Design the wall that surrounds the rotor and stators of a turbomolecular pump, between its base and its inlet flange. Heights start at the base's joint face.

- Base: a 235.8 mm spigot enters from below. Its O-ring, centred 7 mm up, is 237.4 mm across before it is squeezed.
- Twelve M6 screws come up through the base on a 247 mm circle, first at 15°, each pulling 2,500 N. They must clamp the stator stack, so 1 mm stays open at the joint.
- Stack: rings 235.6 mm across, 14 to 118 mm up.
- Inlet flange: stainless, underside 126 mm up, joined gas-tight without a further seal. Its 235.8 mm spigot enters the bore from above, down to 118 mm up, and presses on the stack.
- Two jacket shells, 258 mm inside, end 24 mm up; M3 screws 15 mm up at ±7° and ±173°.
- A bursting rotor releases about 67 kJ (estimate) behind 14 mm of aluminium ring. Nothing may get out.
- High vacuum, 80 °C bake. 400 a year.

A tight joint without a seal means welding, so the barrel is 304L, whose low carbon suits a weld. It is rough-turned from hollow bar, welded to the flange and then finish-turned, because the weld pulls the bore out of round.

The wall is 9 mm thick round a 236 mm bore. The screws load it with only 12 x 2,500 / (π x (127² - 118²)) = 4.3 MPa, so the thickness is there for a burst. Whether it holds 67 kJ is still to be tested.

At the foot the wall grows to 11 mm. The M6 threads then have 2.5 mm of steel on either side; in a 9 mm wall only 0.5 mm would remain outside them. The same step gives the jackets their 258 mm seat. Their M3 holes are blind and leave 3.5 mm of wall to the vacuum.

The lower end stops 1 mm above the base. Its bore opens to 237.6 mm there, just wider than the unsqueezed O-ring, so the edge does not shear the rubber.

The model, in OpenSCAD:

```openscad
// Barrel. Its z = 0 lies 198 mm below the base's joint face, which is at JOINT_Z.

$fn = 96;

PITCH = [[3, 0.5], [6, 1]];
CORE = [[3, 2.5], [6, 5]];
BREAK = 0.3;
HEIGHT = 340;
FLANGE_T = 16;
BARREL_TOP = HEIGHT - FLANGE_T;
BARREL_R = 127;
BORE_R = 118;
JOINT_Z = 198;
BODY_R = 129;
JOINT_SCREW_R = 123.5;
PINCH = 1;  // gap under the barrel, so that its screws, drawn to 3 N m, clamp the stator stack
JACKET_TOP = 222;
JACKET_SCREW_ANGLES = [-173, -7, 7, 173];
JACKET_SCREW_Z = 213;
eps = 0.01;

// The profile with its square outside corners broken.
BARREL_PROFILE = [
    [BODY_R - BREAK, JOINT_Z + PINCH],
    [BODY_R, JOINT_Z + PINCH + BREAK],
    [BODY_R, JACKET_TOP - 3],
    [BARREL_R, JACKET_TOP - 1],
    [BARREL_R, BARREL_TOP - BREAK],
    [BARREL_R - BREAK, BARREL_TOP],
    [BORE_R + BREAK, BARREL_TOP],
    [BORE_R, BARREL_TOP - BREAK],
    [BORE_R, JOINT_Z + 3],
    [BORE_R + 0.8, JOINT_Z + PINCH]
];

// A face on the pump's side, looking outward.
module radial(angle, r, z) {
    rotate([0, 0, angle]) translate([r, 0, z]) rotate([0, 90, 0]) children();
}

module below(z) {
    translate([0, 0, z]) rotate([180, 0, 0]) children();
}

module circle_of(r, n, start = 0) {
    for (k = [0 : n - 1])
        rotate([0, 0, start + 360 * k / n]) translate([r, 0, 0]) children();
}

// A tapped hole, down from the origin, with its core drilled three pitches deeper.
module tapped(d, depth) {
    core_depth = depth + 3 * lookup(d, PITCH);
    translate([0, 0, -depth]) cylinder(d = d, h = depth + eps);
    translate([0, 0, -core_depth]) cylinder(d = lookup(d, CORE), h = core_depth + eps);
}

difference() {
    rotate_extrude($fn = 360) polygon(BARREL_PROFILE);

    // joint taps
    below(JOINT_Z + PINCH) circle_of(JOINT_SCREW_R, 12, 15) tapped(6, 13);

    // jacket taps
    for (a = JACKET_SCREW_ANGLES)
        radial(a, BODY_R, JACKET_SCREW_Z) tapped(3, 6);
}
```
